- Pressure plate in the overload clutch of a hand crank. It turns with the shaft and squeezes a friction lining against the crank's hub.
- Shaft: 12.9 mm square, from 0.5 mm inside the lining's outer face to 3 mm past it when new, then a 12 mm thread. Inward of the square it is round, 17.94 mm in diameter.
- Lining: bronze ring, 18.3 mm inside, 27 mm outside, 1 mm thick, greased.
- Springs: disc springs, 25 mm outside, press on the other side with 2,850 N. They must go on pressing as the linings wear.
- Room: a 28 mm bore in the hub, which turns round the washer when the clutch slips.
- Torque: the clutch slips at 10 Nm, shared by two linings, so 5 Nm here.
- 40 a year.

The washer has to slide along the shaft but not turn on it, so it has a 13 mm square hole, 0.1 mm larger than the shaft's square.

It is 4 mm thick and the square stands only 3 mm high. The springs therefore press on the washer and not on the square, with 1 mm to spare. The two linings may wear by only 0.5 mm between them, though: the washer then lands on the round part of the shaft and no longer squeezes them. They must be renewed before that.

Its diameter is 27 mm. That backs the lining right to its edge and stays 0.5 mm clear of the hub all round. The corners of the square hole come just to the lining's inner edge, so the lining is supported over its whole width.

With 5 Nm on 3 mm of square, the pressure near the corners is 3 × 5,000/(12.9² × 3) = 30 MPa, which plain C45 bears without hardening. The washer is turned and parted from bar, faced again so that both sides are flat, broached and blackened.

CAD program (build123d, mm):

```python
"""Clutch washer."""

from collections import namedtuple
from build123d import *

Turned = namedtuple("Turned", "outside inside grooves", defaults=((), ()))  # (radius, z) outlines; grooves as (root diameter, z, width)
UP = (Align.CENTER, Align.CENTER, Align.MIN)
CLUTCH_ROOM = 28
CLUTCH_SQUARE = 13
CLUTCH_T = 4


def spin(points, mode=Mode.ADD):
    with BuildSketch(Plane.XZ) as section:
        with BuildLine():
            Polyline(*points, close=True)
        make_face()
    revolve(section.sketch, Axis.Z, mode=mode)


def turn(shape):
    (_, z0), (_, z1) = shape.outside[0], shape.outside[-1]
    spin([(0, z0), *shape.outside, (0, z1)])
    if shape.inside:
        spin([(0, shape.inside[0][1]), *shape.inside, (0, shape.inside[-1][1])], Mode.SUBTRACT)
    for d, z, width in shape.grooves:
        spin([(d / 2, z), (d, z), (d, z + width), (d / 2, z + width)], Mode.SUBTRACT)


CLUTCH_WASHER = Turned([(CLUTCH_ROOM / 2 - 0.5, 0), (CLUTCH_ROOM / 2 - 0.5, CLUTCH_T)])

with BuildPart() as washer:
    turn(CLUTCH_WASHER)
    Box(CLUTCH_SQUARE, CLUTCH_SQUARE, CLUTCH_T, align=UP, mode=Mode.SUBTRACT)

result = washer.part
```
